A tilting camera head is heavy at the front and needs at least 0.22 N·m of balance from a weight behind its tilt axis.

All positions are from that axis. The weight stands on a tail plate whose top is 18 mm below the axis. The plate is 60 mm wide from 42 to 90 mm behind it, and two holes for M5 screws from beneath lie 36 mm apart, 51 mm behind. Other parts begin 84 mm behind the axis, and cables pass 50 mm above it. The head tilts 30.3° each way between fixed cheeks, which lie 24 to 30 mm either side of centre and reach 20 mm behind the axis. Small trim masses should be easy to add later. One a year, indoors.

With the screws 51 mm behind the axis, 0.22 N·m needs 0.22/(9.81 × 0.051) = 0.44 kg. Mild steel does this in a small block of 26 × 60 × 42 mm, which weighs 0.5 kg and gives 0.25 N·m. The same block in aluminium would give under 0.09 N·m.

The block is as wide as the tail plate. Its length is set by the cheeks: with the tail fully down, the lower front edge swings to 3.7 mm behind them, so I take the size in height instead. The top ends 24 mm above the axis, well under the cables.

Two M5 threads, 12 mm deep, take the screws from beneath. An M4 thread in each side holds trim washers, so balance can be corrected without removing the block. The upper front and rear edges are rounded to 4 mm. It is milled from bar and phosphated against rust.

The part in build123d (millimetres):

```python
"""Counterweight."""

from build123d import *

Y = Vector(0, 1, 0)
Z = Vector(0, 0, 1)
BOTH = (-1, 1)
DOWN = (Align.CENTER, Align.CENTER, Align.MAX)


def seats(normal, points):
    """Places of holes and of what goes into them; the normal points out of the face."""
    return [Plane(origin=p, z_dir=normal).location for p in points]


PITCH = {2: 0.4, 3: 0.5, 4: 0.7, 5: 0.8}
PLATE = 6  # thickness of the tail plate
TAIL_Z = -18
TAIL_Y = 30
TAIL_UNDER = TAIL_Z - PLATE
WEIGHT_X, WEIGHT_L, WEIGHT_TOP, WEIGHT_R = -51, 26, 24, 4
WEIGHT_SCREWS = seats(-Z, [(WEIGHT_X, s * 18, TAIL_UNDER) for s in BOTH])
TRIM_SCREWS = [seats(s * Y, [(WEIGHT_X, s * TAIL_Y, 12)])[0] for s in BOTH]


def block(x, y, z, mode=Mode.ADD):
    """A block between pairs of faces."""
    with Locations((sum(x) / 2, sum(y) / 2, sum(z) / 2)):
        Box(abs(x[1] - x[0]), abs(y[1] - y[0]), abs(z[1] - z[0]), mode=mode)


def both(size):
    return -size, size


def bore(d, depth, start=0, lead=0):
    with Locations((0, 0, -start)):
        Cylinder(d / 2, depth, align=DOWN, mode=Mode.SUBTRACT)
        if lead:
            Cone(d / 2, d / 2 + lead, lead, align=DOWN, mode=Mode.SUBTRACT)


def tapped(size, depth, start=0):
    """A blind thread, with its core hole three pitches deeper."""
    bore(size, depth, start)
    bore(size - PITCH[size], depth + 3 * PITCH[size], start)


with BuildPart() as weight:
    block((WEIGHT_X - WEIGHT_L / 2, WEIGHT_X + WEIGHT_L / 2), both(TAIL_Y), (TAIL_Z, WEIGHT_TOP))
    fillet(weight.edges().filter_by(Axis.Y).group_by(Axis.Z)[-1], WEIGHT_R)
    with Locations(*WEIGHT_SCREWS):
        tapped(5, 12, PLATE)
    with Locations(*TRIM_SCREWS):  # for trim washers
        tapped(4, 10)

result = weight.part
```
